The turning half of a small outrunner motor needs a top that links its magnet ring to the shaft and lets cooling air through. Heights are from the motor's mounting face. The shaft has a collar with its top at 5.5 mm and above that a 2.02 mm seat; the propeller stands at 7.6 mm.

A steel ring, 12.7 mm outside and 11.5 mm inside, ends at 5.8 mm. In it sit twelve equally spaced magnets, 2.3 mm wide, from 10.3 to 11.46 mm in diameter, whose tops are at 5.2 mm. Fixed coils rise to 5.65 mm between radii of 3.2 and 4.3 mm. It runs at about 31,000 rpm with 2.4 mN m, and 80,000 are needed a year.

At 31,000 rpm runout is what hurts, so the shaft's bore and the ring's spigot are cut in one clamping. Aluminium 6061-T6 is light and, unlike steel, doesn't short the magnets' flux.

The bore is 2.0 mm, a 0.02 mm press on the seat, and the hub stops on the shaft's collar. An 11.46 mm spigot centres the steel ring, but only to 0.02 mm, since the fit leaves 0.04 mm for glue. Ring and magnets weigh about 0.9 g, so at 31,000 rpm that offset would shake the motor with 0.2 N; each glued bell is therefore balanced with a dab of putty. Twelve notches, 2.34 mm wide, are milled into the spigot's end; each spaces one magnet and stops it at 5.2 mm, so no gluing jig has to set the pitch.

The roof's underside is at 6.2 mm, 0.55 mm over the coils, and the crown is 0.9 mm thick near the hub. Six rounded windows pass the air and leave spokes about 1 mm wide. At a radius of 4 mm the full torque is only 2.4 / 4 = 0.6 N, shared by all six.

The model, in CadQuery:

```python
"""Bell cap."""

import cadquery as cq

SHAFT_COLLAR_T = 0.4
BASE_H = 5.1
LEAD_IN = 0.1
BELL_D, RING_Z = 12.7, (2.4, 5.8)
RING_BORE = 11.5  # the ring's wall returns the magnets' flux
POLES = 12
MAGNET_W = 2.3
MAGNET_Z = (2.6, 5.2)
GLUE = 0.04
CAP_HUB_D, CAP_RIM_Z, CAP_CROWN_Z, CAP_TOP_Z = 3.6, 6.3, 7.1, 7.6
CAP_BORE, CAP_POCKET_D, CAP_ROOF_Z, CAP_SEAT_Z = 2, 10.4, 6.2, BASE_H + SHAFT_COLLAR_T
CAP_SPIGOT_Z = 4.8  # the spigot is castellated: each magnet butts on the floor of a notch of its own
CAP_WINDOWS, CAP_WINDOW, CAP_WINDOW_R = 6, [(2.8, 0), (4.15, -0.9), (4.15, 0.9)], 0.8  # the centres of a window's corners


def turned(profile):
    """A body of revolution about z, from radii and heights."""
    return cq.Workplane("XZ").polyline(profile).close().revolve(360, (0, 0, 0), (0, 1, 0))


def cap_profile():
    """Radii and heights of the bell's cap: a seat on the shaft's collar, a spigot in the flux ring, a crown and a hub."""
    bore, hub, pocket, spigot = CAP_BORE / 2, CAP_HUB_D / 2, CAP_POCKET_D / 2, (RING_BORE - GLUE) / 2
    return [(bore, CAP_SEAT_Z + LEAD_IN), (bore + LEAD_IN, CAP_SEAT_Z), (hub, CAP_SEAT_Z), (hub, CAP_ROOF_Z), (pocket, CAP_ROOF_Z), (pocket, CAP_SPIGOT_Z),
            (spigot - LEAD_IN, CAP_SPIGOT_Z), (spigot, CAP_SPIGOT_Z + LEAD_IN), (spigot, RING_Z[1]), (BELL_D / 2, RING_Z[1]),
            (BELL_D / 2, CAP_RIM_Z), (pocket, CAP_CROWN_Z - 0.2), (hub + 0.5, CAP_CROWN_Z), (hub, CAP_TOP_Z), (bore, CAP_TOP_Z)]


notches = cq.Sketch().parray(CAP_POCKET_D / 2, 0, 360, POLES).rect(2, MAGNET_W + GLUE).clean()
window = cq.Workplane("XY").polyline(CAP_WINDOW).close().offset2D(CAP_WINDOW_R).extrude(CAP_TOP_Z)

cap = turned(cap_profile()).cut(cq.Workplane("XY").placeSketch(notches).extrude(MAGNET_Z[1]))
for i in range(CAP_WINDOWS):
    cap = cap.cut(window.rotate((0, 0, 0), (0, 0, 1), i * 360 / CAP_WINDOWS))

result = cap
```
